Design the back half of a robot's flared skirt. It comes off for every repair, so hand tools only. Sizes count from the robot's vertical axis and the floor.

The hem is 132 mm up with a radius of 265 mm; the torso cover starts at 860 mm with a radius of 128 mm. The front half is the same shell of revolution and meets this one in the plane across the axis. It carries tabs with M3 inserts behind this half, 248 and 540 mm up, 18 mm round from the seam. Two brackets with M4 nuts stand 848 mm up, 40 degrees to each side of the back, their faces at 124.6 mm radius.

Hands must reach a switch and charge socket, 40 mm apart at 275 mm, and a brake handle with a 68 × 56 mm mouth at 770 mm. A deck of 212 mm radius lies at 228 mm. Expect van knocks and daily disinfectant. 500 a year.

A half shell 728 mm tall would need a very large injection mould. Vacuum forming in ABS avoids it, and since both halves are the same surface of revolution, one tool makes both. Split down the middle, the half lifts off the tool without undercuts.

The wall is 3 mm, so at the waist it ends just clear of the bracket faces. The profile runs from the hem in a slow curve to 180 mm radius at 480 mm, then as a cone, and blends into the waist. It passes the deck's edge with about 20 mm to spare.

Everything else is routed or drilled afterwards: a window of 80 × 34 mm for switch and socket, one of 68 × 56 mm that matches the handle's mouth, and two 4.5 mm holes at the waist. The four seam holes are countersunk, so their screws lie flush and wipe clean. Six screws free the whole cover.

The part in build123d (millimetres):

```python
"""Skirt rear."""

import math
from functools import cache
from build123d import *

FORMED_WALL = 3
SEAM_GAP = 0.6
SKIRT_HEM, SKIRT_KNEE, SKIRT_SLOPE, WAIST_BLEND = (265, 132), (180, 480), 9, 250  # radius and height of the hem and of the flare's end
WAIST_R, WAIST_Z = 128, 860
PLATE_Z = 70
PLATE_T = 5
PLATE_TOP = PLATE_Z + PLATE_T
POST_L = 150
DECK_T = 3
DECK_TOP = PLATE_TOP + POST_L + DECK_T
PANEL_Z = 275
PANEL_WINDOW = (80, 34)
WAIST_PLATE_Z = 828
WAIST_TURN = 40
BRACKET_HOLES = (20, 44)
SEAM_SCREW_Y = 18
SEAM_Z = (DECK_TOP + BRACKET_HOLES[0], 540)
HANDLE_Z = 770
HANDLE_WINDOW = (68, 56)
SIDES = (1, -1)  # the robot's left, then its right


def sin(degrees):
    return math.sin(math.radians(degrees))


def cos(degrees):
    return math.cos(math.radians(degrees))


def tan(degrees):
    return math.tan(math.radians(degrees))


def seam(side):
    """Where a front (1) or rear (-1) cover is trimmed."""
    return Plane((0, -side * SEAM_GAP / 2, 0), z_dir=(0, -side, 0))


@cache
def skirt_line(inset=0):
    """The skirt's profile from hem to waist: a flare, a cone, a blend and a short cylinder."""
    (hem_r, hem_z), (knee_r, knee_z) = SKIRT_HEM, SKIRT_KNEE
    flare = 2 * math.degrees(math.atan2(hem_r - knee_r, knee_z - hem_z)) - SKIRT_SLOPE
    knee = (knee_r - inset * cos(SKIRT_SLOPE), knee_z - inset * sin(SKIRT_SLOPE))
    corner = (WAIST_R - inset, knee[1] + (knee[0] - WAIST_R + inset) / tan(SKIRT_SLOPE))
    with BuildLine(mode=Mode.PRIVATE) as line:
        TangentArc((hem_r - inset * cos(flare), hem_z - inset * sin(flare)), knee, tangent=(-sin(flare), cos(flare)))
        FilletPolyline(knee, corner, (WAIST_R - inset, WAIST_Z), radius=WAIST_BLEND + inset)
    return Plane.XZ * Wire(line.edges().sort_by(Axis.Y))


def on_skirt(z, turn=0):
    """The plane that touches the skirt at this height, so many degrees round from the front; its Y runs up the slope."""
    low, high = 0, 1
    for _ in range(30):
        low, high = (low, (low + high) / 2) if (skirt_line() @ ((low + high) / 2)).Z > z else ((low + high) / 2, high)
    spot, way = skirt_line() @ low, skirt_line() % low
    return Plane(Rot(0, 0, turn - 90) * Plane(spot, x_dir=(0, 1, 0), z_dir=(way.Z, 0, -way.X)).location)


@cache
def skirt_body(inset=0, past=0):
    """The whole skirt as a solid, or with inset the room inside it, which runs past both ends."""
    line = skirt_line(inset)
    foot, top = line @ 0 - (line % 0) * past, line @ 1 + (line % 1) * past
    corners = [Vector(0, 0, top.Z), Vector(0, 0, foot.Z)]
    rest = Wire.make_polygon([line @ 1, *([top, *corners, foot] if past else corners), line @ 0], close=False)
    with BuildPart() as skirt:
        revolve(Face(Wire([*line.edges(), *rest.edges()])), Axis.Z)
    return skirt.part


def skirt_half(side):
    with BuildPart() as half:
        add(skirt_body())
        add(skirt_body(FORMED_WALL, 20), mode=Mode.SUBTRACT)
        split(bisect_by=seam(side))
        with Locations(*waist_seats(0, side)):
            Cylinder(4.5 / 2, 12, mode=Mode.SUBTRACT)
    return half.part


def seam_seat(z, turn, way):
    return on_skirt(z, turn + way * math.degrees(SEAM_SCREW_Y / on_skirt(z, 90).origin.X)).offset(0.2).location


def seam_seats():
    return [seam_seat(z, side * 90, side) for z in SEAM_Z for side in SIDES]


def waist_seats(row, side):
    """Where the screws of the skirt (row 0) and of the torso (row 1) bear, in front (1) or behind (-1)."""
    z = WAIST_PLATE_Z + BRACKET_HOLES[row]
    return [Rot(0, 0, turn + 90 - 90 * side) * Location((0, -WAIST_R, z), (90, 0, 0)) for turn in (-WAIST_TURN, WAIST_TURN)]


with BuildPart() as skirt:
    add(skirt_half(-1))
    with BuildSketch(Plane.XZ.offset(-100)):
        with Locations((0, PANEL_Z)):
            RectangleRounded(*PANEL_WINDOW, 8)
        with Locations((0, HANDLE_Z)):
            RectangleRounded(*HANDLE_WINDOW, 8)
    extrude(amount=-160, mode=Mode.SUBTRACT)
    with Locations(*seam_seats()):
        CounterSinkHole(3.4 / 2, 7.4 / 2, 8, 90)

result = skirt.part
```
